A hollow lance hangs under a drone's rear arm and carries a spray head. This part closes the upper lance on one side and forms half of its pivot.

Datum: pivot axis along y at the origin; joint face at y 0; the part lies toward −y; z up; mm.

- The mating shell has an eye of radius 25 and a stem of radius 16. It takes 3.5 mm screws at (±20, z −55).
- A separate lower cover starts at z −120.2.
- Hanger plate: y −13.25 to −16.25, with a 26.3 mm pivot hole and a 4.3 mm wide stop slot at radius 20. The slot allows 97° for a 4 mm wide stop spanning 300° to 325° (from +x toward +z).
- A 2 mm rubber friction ring, bore 26.4, is squeezed to 1.45 between eye and plate.
- The mating shell has the same plate and ring on its own side, the plate at y 13.25 to 16.25.
- Inside: a 10 mm hose and a cable, entering from above when lowered and from −x when folded.
- The spray head: 0.3 kg, 230 below the pivot.
- Chemicals, sun; 8,000 a year.

The folded spray head puts about 0.3 × 9.81 × 0.23 = 0.7 N m on the pivot, a small load, so a moulded half-shell in glass-filled nylon with 2.5 mm walls can include the pivot itself.

The trunnion is 26 mm across and passes right through the hanger plate. It is cored out, with one rib across, to avoid a thick lump. The eye's face stands at y −11.8, which leaves the 1.45 mm that squeezes the friction ring. A curved stop beside the trunnion runs in the plate's slot and ends the swing both ways.

The eye is open at the top and toward −x, so hose and cable can follow the lance through its 97° without being pinched.

Two ears at z −55 take the screws. Above them the two hanger plates, one on each side, keep the halves together. The part ends at z −120, so the lower cover can be opened without disturbing the pivot.

CAD program (CadQuery, mm):

```python
"""Upper lance cover. The half is built whole, with the pod round the spray head's motor, and then cut off at z -120.
The pod has its own lower cover, which comes off by itself, with the lance on the arm, to reach the hose and the motor."""

import math
import cadquery as cq

MOULD_DRAFT = 1
SHUT_OFF_DRAFT = 3  # at notches, where the two halves of a tool shut on each other
PAN_CLEAR = 3.9
LUG_WIDE = 13.25
HANGER_T = 3
TRUNNION_D = 26
PEG_R = 20
PEG_D = 4
PEG_START, PEG_ARC = 300, 25  # the stop lug
EYE_R, EYE_HALF, LANCE_WALL, ROD_R, POD_R = 25, 11.8, 2.5, 16, 25.5
POD_CONE, POD_TOP = -120, -190
LANCE_BANDS = (-92, -108)
LANCE_SCREW = (20, -55)
COVER_EAR = 4
TRUNNION_END = LUG_WIDE + HANGER_T + 2


def turned(profile):
    """Revolves points (radius, place along the axis) half round; a third number rounds that corner."""
    points = [p[:2] for p in profile]
    sketch = cq.Sketch().polygon(points + points[:1])
    for p in profile:
        if len(p) > 2:
            corner = cq.selectors.NearestToPointSelector((p[0], p[1], 0))
            sketch = sketch.vertices(corner).fillet(p[2]).reset()
    return cq.Workplane("XZ").placeSketch(sketch).revolve(180, (0, 0, 0), (0, -1, 0))


def lance_profile(inset):
    return [
        (0, -20),
        (EYE_HALF - 0.5 - inset, -20),
        (EYE_HALF - 0.5 - inset, -30, 8),
        (ROD_R - inset, -44, 20),
        (ROD_R - inset, POD_CONE, 60),
        (POD_R - inset, POD_TOP),
        (0, POD_TOP),
    ]


def lance_room(w):
    """The hollow behind a wall of w, with the way for the hose."""
    eye = (
        cq.Workplane("XZ")
        .circle(EYE_R - w)
        .extrude(EYE_HALF - w - 0.2, taper=MOULD_DRAFT)
        .faces("<Y")
        .edges()
        .fillet(w / 2)
    )
    hose_way = (
        cq.Workplane("XZ")
        .polyline([(0, 0), (22, 36), (-40, 36), (-40, -30)])
        .close()
        .extrude(EYE_HALF - LANCE_WALL - 0.2, taper=SHUT_OFF_DRAFT)
    )
    return turned(lance_profile(w)).union(eye).union(hose_way)


def peg_arc(start, arc, width, height):
    """The outline of an arc-shaped slot, at a height above the parting plane."""

    def spot(radius, angle):
        return radius * math.cos(math.radians(angle)), radius * math.sin(math.radians(angle))

    inner, outer = PEG_R - width / 2, PEG_R + width / 2
    middle, end = start + arc / 2, start + arc
    return (
        cq.Workplane("XZ", origin=(0, -height, 0))
        .moveTo(*spot(outer, start))
        .threePointArc(spot(outer, middle), spot(outer, end))
        .tangentArcPoint(spot(inner, end), relative=False)
        .threePointArc(spot(inner, middle), spot(inner, start))
        .tangentArcPoint(spot(outer, start), relative=False)
        .close()
        .val()
    )


cover = turned(lance_profile(0))
for z in LANCE_BANDS:
    cover = cover.union(
        turned([(0, z - 2), (ROD_R - 0.2, z - 2), (ROD_R + 0.7, z - 1), (ROD_R + 0.7, z + 1), (ROD_R - 0.2, z + 2), (0, z + 2)])
    )
cover = cover.union(cq.Workplane("XZ").circle(EYE_R).extrude(EYE_HALF, taper=MOULD_DRAFT))

screw_x, screw_z = LANCE_SCREW
ear = cq.Sketch().rect(2 * screw_x + 8.4, 8.4).vertices().fillet(4).reset()
cover = cover.union(
    cq.Workplane("XZ", origin=(0, 0, screw_z)).placeSketch(ear).extrude(COVER_EAR, taper=MOULD_DRAFT)
)
cover = cover.cut(lance_room(LANCE_WALL))

trunnion = (
    cq.Workplane("XZ", origin=(0, -EYE_HALF, 0))
    .circle(TRUNNION_D / 2)
    .extrude(TRUNNION_END - EYE_HALF, taper=0.6)
)
web = cq.Workplane("XZ", origin=(0, -EYE_HALF, 0)).rect(2.6, 30).extrude(20 - EYE_HALF, taper=MOULD_DRAFT)
cores = (
    cq.Workplane(cq.Plane(origin=(0, -TRUNNION_END, 0), xDir=(0, 0, 1), normal=(0, 1, 0)))
    .circle((TRUNNION_D - 5) / 2)
    .extrude(TRUNNION_END - EYE_HALF, taper=MOULD_DRAFT)
    .cut(web)
    .edges("not <Y")
    .fillet(LANCE_WALL / 2)
)
cover = cover.union(trunnion).cut(cores)

peg_end = LUG_WIDE + HANGER_T
peg_end_d = PEG_D - 2 * (peg_end - EYE_HALF) * math.tan(math.radians(0.6))
peg = cq.Solid.makeLoft(
    [
        peg_arc(PEG_START, PEG_ARC, PEG_D, EYE_HALF),
        peg_arc(PEG_START, PEG_ARC, peg_end_d, peg_end),
    ],
    True,
)
cover = cover.union(cq.Workplane(obj=peg))

cover = cover.cut(
    cq.Workplane("XZ")
    .pushPoints([(screw_x, screw_z), (-screw_x, screw_z)])
    .circle(PAN_CLEAR / 2)
    .extrude(COVER_EAR)
)
cover = cover.intersect(
    cq.Workplane("XZ", origin=(0, 0, (POD_CONE + 50) / 2))
    .rect(100, 50 - POD_CONE)
    .extrude(40, taper=MOULD_DRAFT)
)

result = cover
```
